An idler gear passes torque between two wheels in a robot's wrist. It needs a fixed axle standing up from the floor of an iron gear room.

- The floor has a reamed 12 mm hole, 15 mm deep, with a 0.5 mm chamfer at its mouth. It can be reached from the open side only.
- The gear's ball bearing is 12 × 32 × 10 mm and must sit 7.5 to 17.5 mm above the floor, held both ways.
- A cover closes the room 21 mm above the floor.
- The two meshes together push the gear sideways with 2.3 kN at peak, in either direction.
- Splash oil. The gear and its bearing must come off without disturbing the axle.
- One per robot, 400 a year.

The axle is pressed into the floor, since there is no access from behind. The pressed end is 12.03 mm in diameter and 13 mm long, so it stops 2 mm short of the hole's bottom.

A 16 mm collar, 7.5 mm high, does two things. It lands on the floor when the pin is pressed home, and its top sets the bearing's height. Above it the 12 mm journal takes the bearing, and a circlip in an 11.5 mm groove holds it. Removing that clip frees the gear. The tip ends 20.5 mm up, 0.5 mm below the cover.

Bending is worst at the floor, where the section is 12 mm. The load acts at the bearing's middle, 12.5 mm up, so the moment is 2300 × 12.5 = 28,750 N·mm. The stress is 32 × 28,750 / (π × 12³) = 169 MPa, and it reverses. The corner under the collar lies at the same place. Left sharp, it can treble the stress to 507 MPa. Tempered 42CrMo4 bears about 500 MPa in reversed bending, so this corner has a 0.4 mm radius. The chamfer at the hole's mouth clears it. With the radius, and the edge of the press fit counted in, the factor is about 2.5 and the stress 423 MPa. That calls for tempered 42CrMo4 over plain steel, which bears about 300 MPa. The pin is turned from bar, and its two 12 mm fits are ground.

The part in CadQuery (millimetres):

```python
"""Idler pin. z runs along its axis toward the cover; the gear room's floor lies at z = 84."""

import cadquery as cq

LEAD = 0.5  # lead-in chamfer
TIGHT = 0.03

CLIP_GROOVE, CLIP_SLOT = 11.5, 1.1  # DIN 471
SIDE_FLOOR = -84
IDLER_PIN_D = 12

IDLER_BEARING = (12, 32, 10)
SIDE_GEAR_LOW = 90
IDLER_SEAT = SIDE_GEAR_LOW + 1.5
IDLER_TOP = IDLER_SEAT + IDLER_BEARING[2]

COLLAR_FILLET = 0.4  # in the corner under the collar, where bending is worst; the chamfer at the hole's mouth clears it

shank_r = (IDLER_PIN_D + TIGHT) / 2
collar_r = 16 / 2
seat_r = IDLER_BEARING[0] / 2
low, floor, end = -SIDE_FLOOR - 13, -SIDE_FLOOR, IDLER_TOP + 3

pin = (
    cq.Workplane("XZ")
    .moveTo(0, low)
    .lineTo(shank_r - LEAD, low)
    .lineTo(shank_r, low + LEAD)
    .lineTo(shank_r, floor - COLLAR_FILLET)
    .tangentArcPoint((COLLAR_FILLET, COLLAR_FILLET))
    .lineTo(collar_r - LEAD, floor)
    .lineTo(collar_r, floor + LEAD)
    .lineTo(collar_r, IDLER_SEAT - LEAD)
    .lineTo(collar_r - LEAD, IDLER_SEAT)
    .lineTo(seat_r, IDLER_SEAT)
    .lineTo(seat_r, end - LEAD)
    .lineTo(seat_r - LEAD, end)
    .lineTo(0, end)
    .close()
    .revolve(360, (0, 0), (0, 1))
)

groove = (
    cq.Workplane("XY", origin=(0, 0, IDLER_TOP))
    .circle(seat_r + 0.5)
    .circle(CLIP_GROOVE / 2)
    .extrude(CLIP_SLOT)
)

result = pin.cut(groove)
```
